A toddler's toy holds a soft lithium pouch cell behind its circuit board. The cell needs a safe seat.

Datum: back face of the board, centreline, height above the soles.

- Cell 37 x 25 x 6 mm, stuck down on 1 mm foam tape. Its three 0.9 mm leads leave the end on the plug's side at height 57.5 and run to a plug at (24, 34.5).
- No solder joint, screw or sharp edge may touch it, even after a drop.
- Three ribs of the toy's back wall, on the centreline and 11 mm to each side, end 9.4 mm behind the board. The cell must keep 1 mm to swell.
- Available for location: two 2 mm dowels at (±34.5, 57), standing 2.8 mm out of the board, and two 2.3 mm screws at (±29, 44).
- Stay above height 38, clear of switch pins, and below 70, clear of a speaker. There the board's back is free of joints and parts out to 37 mm from the centreline, but for the dowels and screws above and two more screw heads, 4.4 mm across, at (±34.2, 70.5).
- The leads must not be pinched when the back goes on.
- 100,000 a year.

A pouch cell has no hard case, so the tray has to be one. It is moulded in ABS with a 1.4 mm floor between the cell and the board, and walls of 1.1 to 1.4 mm all round. The room is 38.4 x 26.4 mm, 0.7 mm clear of the cell on each side, with rounded corners and a chamfered rim.

Floor, tape and cell add up to 8.4 mm, which leaves the 1 mm of swelling room before the ribs. The walls end at 8.9 mm, half a millimetre short of them.

Wings as thick as the floor reach out to the dowels and screws, so the tray needs no fasteners of its own. One dowel hole is round and the other a slot, which allows for tolerance. The screws stay outside the walls.

The leads leave through a notch 5 mm wide. A post with a slot holds them in a row, away from the closing ribs. In a slot 1.0 to 1.2 mm wide the 0.9 mm leads would lie loose, and could spring out as the back goes on. So the slot is 0.7 mm wide at its foot and 0.84 mm below its flare, and the leads are pressed into it.

CAD program (CadQuery, mm):

```python
"""Cell tray. x runs across from the centreline and z is the height above the soles.
y runs back from the toy's parting plane; the board's back face lies at y = 2.83."""

import math
import cadquery as cq

RIB = 1.1
DRAFT = 1
ROOT_R = 0.7
USB_H = 3.26
CLEAR_D = 2.6
LEAD_IN = 0.35
TRAY_SCREWS = [(-29, 44), (29, 44)]
DOWELS = [(-34.5, 57), (34.5, 57)]
DOWEL_D = 2
DOWEL_PLAY = 0.2
DOWEL_SLOT = 0.4
BOARD_Y, BOARD_T = USB_H / 2, 1.2  # y of the board's front face, half a USB socket's height behind the parting, and its thickness
FINGER = (23, 37)
CELL_SOCKET = (24, 34.5)
CELL_W, CELL_H, CELL_T, CELL_PLAY, PAD_T = 37, 25, 6, 0.7, 1  # 35 long, and 2 for its protection circuit
TRAY_LOW, TRAY_T, TRAY_WING, SWELL = 39, 1.4, (40.3, 60.5), 1  # the tray begins above the switches' pins; room for the cell to swell
LEAD_Z, LEAD_NOTCH = 57.5, 5  # where the cell's leads leave it
WIRE_D, COMB_W, COMB_DEEP, COMB_TOP = 0.9, 6, 4, 11.5  # the leads and their slotted post
CELL_COMB = (CELL_SOCKET[0] + 1, 50)
BOARD_BACK = BOARD_Y + BOARD_T
TRAY_FLOOR = BOARD_BACK + TRAY_T
CELL_Z, CELL_BACK = TRAY_LOW + TRAY_T + CELL_PLAY + CELL_H / 2, TRAY_FLOOR + PAD_T + CELL_T


def across(y, at):
    """The workplane at depth y, centred on (x, z): its axes are z and x, and it faces back."""
    return cq.Workplane("ZX", origin=(at[0], y, at[1]))


def lean(length, angle=DRAFT):
    return abs(length) * math.tan(math.radians(angle))


def rounded(w, h, r):
    """A rounded rectangle, w along x and h along z."""
    return cq.Sketch().rect(h, w).vertices().fillet(r)


def rib(at, w, h, y0, y1, draft=0.5):
    """A block along y, w by h at y1 and thicker by its draft toward y0."""
    more = 2 * lean(y1 - y0, draft)
    return (
        across(y0, at)
        .rect(h + more, w + more)
        .workplane(offset=y1 - y0)
        .rect(h, w)
        .loft(ruled=True)
    )


def comb(at, y0):
    """A flat post with a flared slot that grips a row of leads; at its foot the slot is 0.2 narrower than a lead."""
    half, mouth = WIRE_D / 2 - 0.1, COMB_TOP - 0.7
    side = [(half, COMB_TOP - COMB_DEEP), (half + lean(COMB_DEEP), mouth), (half + 0.8, COMB_TOP + 0.1)]
    slot = (
        cq.Workplane("XY", origin=(at[0], 0, at[1]))
        .polyline(side + [(-x, y) for x, y in side[::-1]])
        .close()
        .extrude(RIB, both=True)
    )
    return rib(at, COMB_W, RIB, y0, COMB_TOP).cut(slot)


def make_cell_tray():  # its floor lies between the cell and the board, and the rear shell is its lid
    room, (low, high) = (CELL_W + 2 * CELL_PLAY, CELL_H + 2 * CELL_PLAY), TRAY_WING
    top = CELL_BACK + SWELL / 2
    outer = [size + 2 * TRAY_T for size in room]

    tray = (
        across(BOARD_BACK, (0, CELL_Z))
        .placeSketch(rounded(*outer, 1 + TRAY_T))
        .extrude(top - BOARD_BACK, taper=DRAFT)
    )
    pocket = (
        across(TRAY_FLOOR, (0, CELL_Z))
        .placeSketch(rounded(*room, 1))
        .extrude(top - TRAY_FLOOR, taper=-DRAFT)
    )
    tray = tray.cut(pocket)
    rim = tray.faces(">Y").val().innerWires()[0].Edges()
    tray = tray.newObject(rim).chamfer(LEAD_IN)

    # wings reach the board's screws and the dowels
    wings = (
        across(BOARD_BACK, (0, (low + high) / 2))
        .placeSketch(rounded(2 * FINGER[1], high - low, 2))
        .extrude(TRAY_T)
    )
    tray = tray.union(wings)

    # the roots of the walls, inside and out
    tray = (
        tray.edges()
        .filter(lambda e: abs(e.Center().y - TRAY_FLOOR) < 0.01 and abs(e.Center().x) < outer[0] / 2 + 0.1)
        .fillet(ROOT_R)
    )

    tray = tray.union(comb(CELL_COMB, TRAY_FLOOR))
    tray = tray.cut(rib((room[0] / 2, LEAD_Z), 4 * TRAY_T, LEAD_NOTCH, top + 1, TRAY_FLOOR + PAD_T, DRAFT))
    for at in TRAY_SCREWS:
        tray = tray.cut(across(BOARD_Y, at).circle(CLEAR_D / 2).extrude(top - BOARD_Y))

    # a round hole and a slot go over the dowels
    d = DOWEL_D + DOWEL_PLAY
    tray = tray.cut(across(BOARD_Y, DOWELS[0]).circle(d / 2).extrude(top - BOARD_Y))
    tray = tray.cut(across(BOARD_Y, DOWELS[1]).slot2D(d + DOWEL_SLOT, d, 90).extrude(top - BOARD_Y))
    return tray


result = make_cell_tray()
```
